- Tows a floor squeegee behind a robot and lets it tilt.
- Datum: floor under a vertical swing axis; y forward, z up, mm.
- Hinge: a 60 wide block; axis y 8, z 100. Each side has an 8 shoulder screw in a bush, 12 outside, with a 1.5 flange and 0.25 play.
- Squeegee: two flat lugs, tops at z 58, with M8 hand knobs from above at (±160,-143). If it snags, it must pull off rearward.
- Two springs press down round M5 screws at (±18,-26).
- Lifting rope: 6 hole at (-126,-103), 250 N at peak.
- Swing: 12° each way, stopped by upright edges at y -84, x ±202 to ±210.
- Wet, with detergent; 300 a year.

Letting the squeegee go rearward decides the rear edge: the knobs sit in 9 mm slots that are open behind. Clamped they tow; snagged, they slide out.

The arm is one 5 mm sheet of stainless 304, lying flat on the lugs, with two ears bent up to the hinge. The ears stand outside the block with room for flange and play. Their holes are reamed to 12 mm for the bushes.

The front shoulders slope by 12°. At full swing each lies flat against its stop instead of striking with a corner.

The rope pulls 126 mm off centre, so the arm twists: 250 N × 0.126 m = 31.5 N·m. The weakest place is the 40.5 mm neck between the bend reliefs, at about 100 MPa in shear. That is near the limit for 304, and I accept it only because it is the actuator's peak.

The spring screws are tapped into the sheet. Long edges are brushed, then powder coated.

CAD program (FreeCAD, mm):

```python
"""Squeegee arm. The knobs sit in open slots, so that a squeegee that snags pulls off."""

import math
import FreeCAD as App
import Part
from FreeCAD import Vector

SIDES = (-1, 1)
CLEAR = {3: 3.4, 4: 4.5, 5: 5.5, 6: 6.6, 8: 9, 10: 11}  # clearance holes


def region(*corners):
    """A flat face through corners (u, v) or (u, v, radius)."""
    points = [Vector(c[0], c[1], 0) for c in corners]
    bends = []
    for i, c in enumerate(corners):
        point = points[i]
        if len(c) > 2 and c[2]:
            a = (points[i - 1] - point).normalize()
            b = (points[(i + 1) % len(points)] - point).normalize()
            half = a.getAngle(b) / 2
            reach = c[2] / math.tan(half)
            middle = point + (a + b).normalize() * (c[2] / math.sin(half) - c[2])
            bends.append((point + a * reach, middle, point + b * reach))
        else:
            bends.append((point,))
    edges = []
    for i, bend in enumerate(bends):
        edges.append(Part.LineSegment(bends[i - 1][-1], bend[0]).toShape())
        if len(bend) == 3:
            edges.append(Part.Arc(*bend).toShape())
    return Part.Face(Part.Wire(edges))


def symmetric(*half):
    return [*half, *((-c[0], *c[1:]) for c in reversed(half))]


PLATE_T = 5
BUSH_D = 12
BUSH_FLANGE = 1.5
SIDE_PLAY = 0.25
BAR_ZS = (20, 50)
SUPPORT_X = 160
KNOB_Y = -143
OUTRIGGER_T = 8
ARM_Z, ARM_X = BAR_ZS[1] + OUTRIGGER_T, 190
TILT_Y = 8
TILT_Z = 100
SWING, HORN_Y = 12, -84  # the arm meets a wheel bracket's rear edge before the blade can reach the wheel
BLOCK = 60
SPRING_X = 18
SPRING_Y = -26
ROPE_AT = (-126, -103)


def on_horn(x):
    """A point of the arm's shoulder, which lies flat on a wheel bracket's rear edge at full swing."""
    return x, (HORN_Y - x * math.sin(math.radians(SWING))) / math.cos(math.radians(SWING))


def knob_slot(x):
    """A slot for a knob's screw, open to the rear."""
    r = CLEAR[8] / 2
    left, right = Vector(x - r, KNOB_Y, ARM_Z), Vector(x + r, KNOB_Y, ARM_Z)
    end = Part.Arc(left, Vector(x, KNOB_Y + r, ARM_Z), right).toShape()
    sides = Part.makePolygon([right, Vector(x + r, rear - 1, ARM_Z), Vector(x - r, rear - 1, ARM_Z), left])
    return Part.Face(Part.Wire([end, *sides.Edges])).extrude(Vector(0, 0, PLATE_T))


x, rear = BLOCK / 2 + SIDE_PLAY + BUSH_FLANGE + PLATE_T / 2, KNOB_Y - 15

plate = region(*symmetric((x - 14, TILT_Y), (x - 14, TILT_Y - 21, 2), (x + 10, TILT_Y - 21, 10), (*on_horn(ARM_X - 30), 20),
                          (*on_horn(ARM_X), 3), (ARM_X, rear, 8), (SUPPORT_X - 22, rear, 10), (40, -100, 30)))
plate = plate.extrude(Vector(0, 0, PLATE_T))
plate.translate(Vector(0, 0, ARM_Z))

# the folded cheeks, 30 wide about the tilt axis
radius, top = 6.5, TILT_Z + 14
outside = symmetric((x + PLATE_T / 2, top), (x + PLATE_T / 2, ARM_Z, radius + PLATE_T))
inside = symmetric((x - PLATE_T / 2, top), (x - PLATE_T / 2, ARM_Z + PLATE_T, radius))
cheeks = region(*outside, *reversed(inside)).extrude(Vector(0, 0, 30))
cheeks.rotate(Vector(0, 0, 0), Vector(1, 0, 0), 90)
cheeks.translate(Vector(0, TILT_Y + 15, 0))

arm = plate.fuse(cheeks).removeSplitter()

holes = [Part.makeCylinder(6 / 2, PLATE_T, Vector(*ROPE_AT, ARM_Z))]
for s in SIDES:
    holes.append(Part.makeCylinder(BUSH_D / 2, 10, Vector(s * BLOCK / 2, TILT_Y, TILT_Z), Vector(s, 0, 0)))
    holes.append(knob_slot(s * SUPPORT_X))
    holes.append(Part.makeCylinder(5 / 2, PLATE_T, Vector(s * SPRING_X, SPRING_Y, ARM_Z)))

result = arm.cut(holes).removeSplitter()
Part.show(result)
```
